- 800 a year: two, face to face on a hub, make the idler of a rubber track.
- Datum: wheel axis and the joint face toward the hub, mm.
- Hub: pilot 47.7 diameter, flange 86 diameter.
- Between hub and half lies a 1.5 mm metal cover of 171.6 diameter. It must end flush with the joint face, and closes whatever is open there.
- Four M6 screws on a 70 circle at 45 degrees, each through a metal insert, 12 diameter and 4 long with a 10 mm waist. Screw force must not rest on this part.
- Clocking pin: up to 5.6 diameter, at radius 35, 0 degrees.
- The belt runs at radius 87.5. It is 75 wide over both halves, which stand 22 apart.
- Room outward: 32.5 from the joint face.
- Load: 600 N radially. Mud and stones.

At 800 a year a mould is justified, and a ribbed moulding is lighter than a solid wheel. Glass-filled nylon gives the stiffness.

The belt leaves (75 - 22) / 2 = 26.5 mm for each half, so it is 26 mm wide. Outside it has no ribs, only a plain dish round the screws, so mud has little to cling to. Twelve pockets open toward the joint face, between 2 mm ribs under a 3 mm rim, and the cover closes them. A rebate 1.5 mm deep and 172 mm across takes that cover flush.

The 3.8 mm web is moulded round the inserts, which stand 0.2 mm proud of it. The screws therefore clamp metal only, and the plastic can't creep under them.

Walls have 0.7 degrees of draft. The pockets release toward the joint face and the dish toward the outside, so the mould needs no slides. The bore is 48 mm, and the pin's hole 5.8 mm.

CAD program (build123d, mm):

```python
"""Wheel half. Two make an idler: smooth outside, cored out between ribs from the joint face at z = 0, and rebated there for a cover."""

import math
from build123d import *

BELT = 5
PITCH_R = 90
WHEEL_R = PITCH_R - BELT / 2
HALF_W = 26
RIM_T, DISH_R, RIBS, RIB_T, DRAFT = 3, 52, 12, 2, 0.7
COVER_R, COVER_T = WHEEL_R - RIM_T / 2, 1.5
PILOT_D = 48
WHEEL_PCD = 70
WHEEL_SCREWS = 4
DOWEL_HOLE = 5.8
SLEEVE_D = 12
INSERT_L = 4
INSERT_WAIST = (10, 1.5)
PROUD = 0.2
WEB = INSERT_L - PROUD
UP = (Align.CENTER, Align.CENTER, Align.MIN)
DOWEL = Pos(WHEEL_PCD / 2, 0)


def outline(*corners, plane=Plane.XY):
    """A polygon through corners (x, y), or (x, y, radius) where it is rounded."""
    with BuildSketch(plane) as shape:
        Polygon(*[corner[:2] for corner in corners], align=None)
        for x, y, radius in [corner for corner in corners if len(corner) == 3]:
            fillet(shape.vertices().sort_by_distance((x, y, 0))[0], radius)
    return shape.sketch


def stepped(*steps):
    """Half section of a round piece or a bore: (diameter, from, to) along z."""
    with BuildSketch(Plane.XZ) as section:
        for diameter, start, end in steps:
            with Locations((0, min(start, end))):
                Rectangle(diameter / 2, abs(end - start), align=Align.MIN)
    return section.sketch


def bolt_circle(diameter):
    return PolarLocations(diameter / 2, WHEEL_SCREWS, start_angle=45)


def wheel_section(floor, crown):
    """Half section of a dished wheel whose joint face lies at z = 0, and whose web begins at z = floor."""
    lean = HALF_W * math.tan(math.radians(DRAFT))
    return outline((PILOT_D / 2, 0), (WHEEL_R, 0), (WHEEL_R - lean, HALF_W, 1.5), (DISH_R + lean, HALF_W, crown), (DISH_R, floor + WEB, 1.5),
                   (PILOT_D / 2 + 0.1, floor + WEB), plane=Plane.XZ)


def between_ribs(count, rib, rim, plane=Plane.XY):
    """The room between a wheel's dish, its rim and two of its ribs."""
    with BuildSketch(plane) as sector:
        Circle(WHEEL_R - rim, arc_size=360 / count, align=None)
        Circle(DISH_R + RIM_T, mode=Mode.SUBTRACT)
        with PolarLocations(0, count):
            Rectangle(WHEEL_R, rib, align=(Align.MIN, Align.CENTER), mode=Mode.SUBTRACT)
        fillet(sector.vertices(), 1.5)
    return sector.sketch


def insert_section():
    """Half section of a wheel insert, without its bore; the plastic locks into its waist."""
    waist, width = INSERT_WAIST
    low, high = (INSERT_L - width) / 2, (INSERT_L + width) / 2
    return stepped((SLEEVE_D, 0, low), (waist, low, high), (SLEEVE_D, high, INSERT_L))


def insert_rooms(floor):
    with BuildPart() as rooms:
        with Locations((0, 0, floor)), bolt_circle(WHEEL_PCD):
            add(revolve(insert_section(), mode=Mode.PRIVATE))
    return rooms.part


with BuildPart() as pocket:
    extrude(between_ribs(RIBS, RIB_T, RIM_T), HALF_W - RIM_T, taper=DRAFT)
    fillet(pocket.edges().group_by(Axis.Z)[-1], 1)
with BuildPart() as half:
    revolve(wheel_section(COVER_T, 3))
    with PolarLocations(0, RIBS):
        add(pocket.part, mode=Mode.SUBTRACT)
    Cylinder(COVER_R, COVER_T, align=UP, mode=Mode.SUBTRACT)
    add(insert_rooms(COVER_T), mode=Mode.SUBTRACT)
    with Locations(DOWEL):
        Hole(DOWEL_HOLE / 2)

result = half.part
```
